- Carrier under a cabinet's exhaust filter. It presses the filter up against its seat and passes 570 m³/h of air, which a shutter on top throttles.
- Datum: filter centre; x along its 610 mm side, y along its 406 mm side.
- Four springs, 17 mm outside, push up with 320 N each at x = ±325, y = ±178, round 10 mm sleeves that pass through.
- A 20 mm wide rim, 610 × 406 mm outside, is welded on top and carries the filter.
- The shutter slides 24 mm along x inside the rim.
- A fabric duct with a 520 × 320 mm opening is clamped underneath by twelve M4 screws: at x = ±90 and ±270 with y = ±170, and at x = ±270 with y = ±56.7.
- A wall stands at x = 364.
- Gassed before service; 2,000 a year.

I use a flat 3 mm plate of 304, laser cut, 680 × 416 mm. It needs no folds, because the welded rim stiffens it.

- **Corners:** the springs act 20 mm outside the rim. 320 N × 20 mm on a strip 60 mm wide gives 6400 / 90 = 71 MPa, so 3 mm is enough.
- **Ports:** eight slots of 30 × 310 mm at 60 mm pitch, 74,400 mm² in all. The bars are as wide as the slots, so a shutter with the same pattern leaves 6 mm of each slot open after its 24 mm of travel. The field, 450 × 310 mm, lies inside the duct's opening.
- **Holes:** 11 mm at the sleeves, so the tray slides on them. At the duct's screws, 5.4 mm holes take clinched M4 nuts, since the screws come from below and nobody can hold a nut above.

The part in CadQuery (millimetres):

```python
"""Choke tray. Carries the exhaust filter on four springs."""

import cadquery as cq

T = 1.5
T_FRAME = 3
SQUEEZED = 4
SEAL = 20
CLINCH = {3: (4.2, 6.3, 1.5), 4: (5.4, 7.9, 2), 5: (6.4, 8.7, 2), 6: (8.7, 11, 4)}  # shank, body, height
SIDES = (-1, 1)  # left, right
HEIGHT = 1495
ROOF = HEIGHT - T
EXHAUST = (610, 406, 152)
EXHAUST_Z = ROOF - SQUEEZED - EXHAUST[2]
CHOKE_Z = EXHAUST_Z - SQUEEZED - SEAL - T_FRAME  # under a rim of square tube, as wide as the seal
HANGERS = [(s * 325, y) for s in SIDES for y in (-178, 178)]  # about the exhaust filter's middle
CHOKE_PORT = (30, 310)
CHOKE_PITCH = 60
CHOKE_PORTS = 8
CHOKE_RING = 540, 340  # between its rows of screws
CHOKE_SCREWS = [(i * CHOKE_RING[0] / 6, k * CHOKE_RING[1] / 6) for i in (-3, -1, 1, 3) for k in (-3, -1, 1, 3) if 3 in (abs(i), abs(k))]
SPRING_FITTED = 24  # 320 N each, which puts 30 kPa on the filter's gaskets
EXHAUST_SLEEVE = 10, 0.8, ROOF - CHOKE_Z + SPRING_FITTED

tray = (
    cq.Workplane("XY")
    .box(2 * HANGERS[-1][0] + 30, EXHAUST[1] + 10, T_FRAME, centered=(True, True, False))
    .edges("|Z")
    .fillet(5)
    .faces(">Z")
    .workplane()
    .rarray(CHOKE_PITCH, 1, CHOKE_PORTS, 1)
    .rect(*CHOKE_PORT)
    .cutThruAll()
    .faces(">Z")
    .workplane()
    .pushPoints(HANGERS)
    .hole(EXHAUST_SLEEVE[0] + 1)
    .faces(">Z")
    .workplane()
    .pushPoints(CHOKE_SCREWS)
    .hole(CLINCH[4][0])
)

result = tray
```
